A titrator reads glass electrodes, whose very high resistance lets 50 Hz hum from nearby mains parts into the signal. The input board needs a screen. It is mounted on the inside of an earthed steel rear panel. Take x across, y up and z inward from the panel's inner face, at the board's centre, in mm.

- Board: 60 in x, 58 in y, from z 14 to 15.6. It is isolated from earth and must not touch the screen. Leave 7 above it for its parts.
- Electrode sockets and their leads lie between panel and board.
- One lead arrives from the −x side.
- Panel: M3 studs at (0, ±40), standing 6 high.
- A housing wall stands 25 from the panel.
- The screen comes off for service, once the panel and its chassis have been lifted out of the housing. It carries only its own weight.
- 1,500 a year, with no budget for tooling.

The earthed panel already screens one side of the board, so this part only has to bridge over the other. A strip of 0.8 mm galvanised steel, laser-cut and bent four times to a hat section, does that without tooling. Bare zinc on the ears connects it to the panel's earth.

The top's inner face is 23.1 mm from the panel, which leaves 7.5 mm above the board. The outer face is at 23.9 mm and clears the housing wall by about 1 mm. The screen has to move 6 mm to leave its studs, so it comes off only with the panel out of the housing. Inside, the sides are 65.2 mm apart, so the isolated board has 3.6 mm of air at its upper and lower edges.

The strip is 62 mm wide and overhangs the 60 mm board by 1 mm at each end. Those ends stay open, and the lead enters there without a cut-out.

Two ears take the studs in 3.4 mm holes. The holes start about 4 mm from the bends, so bending doesn't pull them oval. The inside radius is one thickness.

The model, in CadQuery:

```python
"""Shield."""

import cadquery as cq

SHIELD_T, SHIELD_W, SHIELD_SPAN, SHIELD_H, SHIELD_EAR = 0.8, 62, 66, 23.5, 12
SHIELD_SCREWS = [(0, s * (SHIELD_SPAN / 2 + 7)) for s in (-1, 1)]

a, b, t = SHIELD_SPAN / 2, SHIELD_SPAN / 2 + SHIELD_EAR, SHIELD_T
top, under = SHIELD_H + t / 2, SHIELD_H - t / 2

shield = (
    cq.Workplane("YZ")
    .polyline([
        (-b, 0), (-a + t / 2, 0), (-a + t / 2, under),
        (a - t / 2, under), (a - t / 2, 0), (b, 0),
        (b, t), (a + t / 2, t), (a + t / 2, top),
        (-a - t / 2, top), (-a - t / 2, t), (-b, t),
    ])
    .close()
    .extrude(SHIELD_W / 2, both=True)
)

# Outside of the bends, then the inside
shield = shield.edges("|X and (<Z or >Z) and (not (<Y or >Y))").fillet(2 * t)
shield = (
    shield.edges("|X")
    .filter(lambda e: abs(e.Center().y) < b - 1
            and min(abs(e.Center().z - t), abs(e.Center().z - under)) < 1e-3)
    .fillet(t)
)

screws = cq.Workplane("XY", origin=(0, 0, -2)).pushPoints(SHIELD_SCREWS).circle(1.7).extrude(4)
result = shield.cut(screws)
```
